- Softens the end stops of a suspension crank on a farm robot.
- It sits on a fixed steel pin, 14.5 mm in diameter, which offers 22 mm of length.
- The crank is a 20 mm plate with a 38 mm hole round the pin. It rocks about a pivot 50 mm from the pin's centre.
- The crank must swing 16° in all. Hole and pin are concentric at mid-swing.
- Contact: up to 1.4 kN in a knock, on either side.
- Mud, water, frost; it must stay on the pin without glue.
- 80 a year.

The swing settles the outside diameter. At 8° either way the hole's centre moves 50 × sin 8° = 7 mm from the pin's. The hole's radius is 19 mm, so the rubber must meet it at 12 mm: 24 mm across.

The bore is 14 mm on a 14.5 mm pin, and the stretch holds the sleeve in place. It is 20 mm long, the crank's full thickness: a shorter ring would take the knock on less rubber, and the plate's edges would cut into a longer one.

That makes a plain ring, cut to length from natural rubber tube with no mould. Natural rubber takes repeated knocks well and stays soft in frost.

A 1.4 kN knock presses with 1,400 / (14.5 × 20) = 4.8 MPa. That squeezes a wall of about 5 mm hard, so its life has to be tested. The ring is cheap and slides off for a new one.

The part in FreeCAD (millimetres):

```python
"""Buffer. Rubber tube, pushed tight over the stop pin."""

import FreeCAD as App
import Part
from FreeCAD import Vector

CRANK_T = 20
BUFFER = (14, 24)

outer = Part.makeCylinder(BUFFER[1] / 2, CRANK_T)
inner = Part.makeCylinder(BUFFER[0] / 2, CRANK_T)

result = outer.cut(inner)
Part.show(result)
```
